The elbow of a robot arm is driven by a toothed belt, and this is the driven pulley on the reducer's hollow input shaft.

- Shaft end: 42 mm outside, 29 mm bore, six M3 threads 5 mm deep on a 35.5 mm circle. The reducer's fixed housing begins 6 mm behind the end.
- Belt: 5 mm pitch, round teeth, 9 mm wide, 95 teeth. Its middle runs 6.75 mm outside the shaft's end.
- Motor pulley: 30 teeth, flanged on both sides, 154.9 mm away.
- Reduction by the belt: 1.2 to 1.
- Torque at the shaft: 2.8 N m peak, with the reducer's losses, reversing, at up to 5,000 rpm.
- The belt must go on and off without removing this pulley.
- It runs dry under a cover; 400 are needed a year.

A ratio of 1.2 on 30 teeth gives 36 teeth, 56.16 mm over the tips. The belt pulls with 2.8 / 0.0286 = 98 N, which is little. What counts is low inertia at 5,000 rpm. So it is turned from 6061 and the grooves are milled.

The toothed face is 10.5 mm wide for the 9 mm belt. It has a flange on the reducer's side only. The motor pulley already guides the belt on both sides, and the open side lets it slip off.

A recess 42 mm wide and 3 mm deep centres the pulley on the shaft's end and stops 3 mm short of the housing. Six M3 screws pass through a 12 mm web, which also sets the belt's plane.

The part in build123d (millimetres):

```python
"""Driven pulley of J3, the elbow. Its open side is on z = 0 and +z points to the reducer, so the shaft's end is at z = 12."""

import math
from collections import namedtuple
from build123d import *

LEAD = 0.5  # lead-in chamfers


class Reducer(namedtuple("Reducer", "size od flange pcd count screw body depth out_z length bore shaft out_d out_pcd out_count out_screw in_d in_pcd in_screw grams")):
    @property
    def in_z(self):
        return self.out_z + 1 - self.length


SIZE_25 = Reducer(25, 115, 9, 102, 12, 4, 90, 27.5, 21, 55.5, 29, 35, 76, 57, 12, 4, 42, 35.5, 3, (1428, 420, 190))  # J3
Belt = namedtuple("Belt", "pitch width teeth driver driven centres")
BELT_3 = Belt(5, 9, 95, 30, 36, 154.93)
Tooth = namedtuple("Tooth", "land back depth width face flange")
TOOTH = {5: Tooth(0.57, 1.1, 2.2, 3, 10.5, 1.5), 3: Tooth(0.38, 0.8, 1.3, 2, 7, 1)}


def facing(way, x=0, y=0, z=0):
    """The plane through a point that looks along way."""
    normal = [(way[0] + "1" if axis == way[1] else 0) for axis in "XYZ"]
    return Plane((x, y, z), x_dir=(0, 1, 0) if way[1] == "X" else (1, 0, 0), z_dir=tuple(map(int, normal)))


def radial(radius, degrees, centre=(0, 0)):
    return centre[0] + radius * math.cos(math.radians(degrees)), centre[1] + radius * math.sin(math.radians(degrees))


def bolt_circle(pcd, count, start=0):
    return tuple(radial(pcd / 2, start + 360 * k / count) for k in range(count))


def outline(hubs, inset=0):
    """A tangent outline, anticlockwise round hubs (x, y, radius, flank). flank is the radius of the arc to the next hub: 0 straight, negative hollow."""
    flanks = []
    for (x0, y0, r0, flank), (x1, y1, r1, _) in zip(hubs, hubs[1:] + hubs[:1]):
        a, b = Vector(x0, y0), Vector(x1, y1)
        span, along = (b - a).length, (b - a).normalized()
        out = Vector(along.Y, -along.X)
        if flank:
            run = (span ** 2 + (flank - r0) ** 2 - (flank - r1) ** 2) / (2 * span)
            centre = a + along * run - out * math.copysign(math.sqrt((flank - r0) ** 2 - run ** 2), flank * (flank - r0) * (flank - r1))
            n0, n1 = (a - centre) / (flank - r0), (b - centre) / (flank - r1)
        else:
            n0 = n1 = along * ((r0 - r1) / span) + out * math.sqrt(1 - ((r0 - r1) / span) ** 2)
        flanks.append((a + n0 * (r0 - inset), n0, b + n1 * (r1 - inset), n1, flank))
    edges = []
    for (start, n0, end, n1, flank), following in zip(flanks, flanks[1:] + flanks[:1]):
        edges.append(Edge.make_tangent_arc(start, (-n0.Y, n0.X), end) if flank else Edge.make_line(start, end))
        edges.append(Edge.make_tangent_arc(end, (-n1.Y, n1.X), following[0]))
    return Wire(edges)


def cornered(points):
    """The edges of an open line through points (x, y) or (x, y, corner radius)."""
    spots, edges = [Vector(*p[:2]) for p in points], []
    at = spots[0]
    for before, here, after, point in zip(spots, spots[1:], spots[2:], points[1:]):
        come, go = (here - before).normalized(), (after - here).normalized()
        back = point[2] * math.tan(math.radians(come.get_angle(go)) / 2) if len(point) > 2 else 0
        edges.append(Edge.make_line(at, here - come * back))
        if back:
            edges.append(Edge.make_tangent_arc(here - come * back, come, here + go * back))
        at = here + go * back
    return edges + [Edge.make_line(at, spots[-1])]


def half_section(points):
    """The face to revolve about z, from points (radius, z[, corner radius])."""
    return Plane.XZ * Face(Wire(cornered((*points, points[0]))))


CLEAR = {3: 3.4, 4: 4.5, 5: 5.5, 6: 6.6, 8: 9, 10: 11, 12: 13.5, 16: 18}


class Site(namedtuple("Site", "way level points", defaults=(((0, 0),),))):
    """Places on a face that looks along way. Points are (y, z), (x, z) or (x, y)."""

    @property
    def planes(self):
        axis = "XYZ".index(self.way[1])
        return [facing(self.way, *p[:axis], self.level, *p[axis:]) for p in self.points]

    @property
    def plane(self):
        return self.planes[0]

    def raised(self, by):
        return self._replace(level=self.level + by * int(self.way[0] + "1"))

    def only(self, *which):
        return self._replace(points=tuple(self.points[k] for k in which))

    def without(self, *which):
        return self.only(*(k for k in range(len(self.points)) if k not in which))


class Drilled(namedtuple("Drilled", "site d depth")):
    """Through holes."""

    def tools(self):
        return [Solid.make_cylinder(self.d / 2, self.depth, p.offset(-self.depth)) for p in self.site.planes]


def machine(*features):
    """Cuts features from the part that is being built."""
    add([tool for feature in features for tool in feature.tools()], mode=Mode.SUBTRACT)


class Round(namedtuple("Round", "outside bore grooves tip", defaults=((), (), (LEAD, LEAD)))):
    """Steps (diameter, up to z) outside and in the bore, and grooves (diameter, from z, width). Every outer corner is chamfered, the last one outside by tip (depth, length)."""

    @property
    def length(self):
        return self.outside[-1][1]

    def side(self, inner=False):
        """The points (radius, z) of the outside or of the bore, from z = 0 up."""
        steps, into = (self.bore, 1) if inner else (self.outside, -1)
        points, low = [], 0
        for k, (d, high) in enumerate(steps):
            bare = [not 0 <= n < len(steps) or into * (steps[n][0] - d) > 0 for n in (k - 1, k + 1)]
            points += [(d / 2 + into * LEAD, low), (d / 2, low + LEAD)] if bare[0] else [(d / 2, low)]
            depth, length = self.tip if high == self.length and not inner else (LEAD, LEAD)
            points += [(d / 2, high - length), (d / 2 + into * depth, high)] if bare[1] else [(d / 2, high)]
            low = high
        return points or [(0, 0), (0, self.length)]

    def turn(self):
        """Revolves the blank in the part that is being built."""
        revolve(half_section(self.side() + self.side(True)[::-1]), Axis.Z)
        for d, z, width in self.grooves:
            revolve(half_section(((d / 2, z), (d, z), (d, z + width), (d / 2, z + width))), Axis.Z, mode=Mode.SUBTRACT)


def pitch_radius(belt, teeth):
    return teeth * belt.pitch / (2 * math.pi)


def cut_grooves(belt, teeth, z):
    """Round-bottomed belt grooves in the part that is being built, the first toward +x."""
    tooth = TOOTH[belt.pitch]
    root = pitch_radius(belt, teeth) - tooth.land - tooth.depth + tooth.width / 2
    groove = Face(outline(((root, 0, tooth.width / 2, 0), (root + 3, 0, tooth.width / 2, 0))))
    extrude([Location((0, 0, z), (0, 0, 360 * k / teeth)) * groove for k in range(teeth)], tooth.face, mode=Mode.SUBTRACT)


class InputPulley(namedtuple("InputPulley", "belt reducer")):
    """Centred on a reducer's input and screwed to it."""

    @property
    def web(self):
        return TOOTH[self.belt.pitch].face + TOOTH[self.belt.pitch].flange

    @property
    def blank(self):
        tooth = TOOTH[self.belt.pitch]
        tips = round(2 * (pitch_radius(self.belt, self.belt.driven) - tooth.land), 2)
        return Round(((tips, tooth.face), (round(tips) + 5, self.web + 3)), ((self.reducer.bore, self.web), (self.reducer.in_d, self.web + 3)))

    @property
    def holes(self):
        return Drilled(Site("-Z", 0, bolt_circle(self.reducer.in_pcd, 6)), CLEAR[self.reducer.in_screw], self.web)

    def finished(self):
        with BuildPart() as pulley:
            self.blank.turn()
            cut_grooves(self.belt, self.belt.driven, 0)
            machine(self.holes)
        return pulley.part


J3_PULLEY = InputPulley(BELT_3, SIZE_25)

result = J3_PULLEY.finished()
```
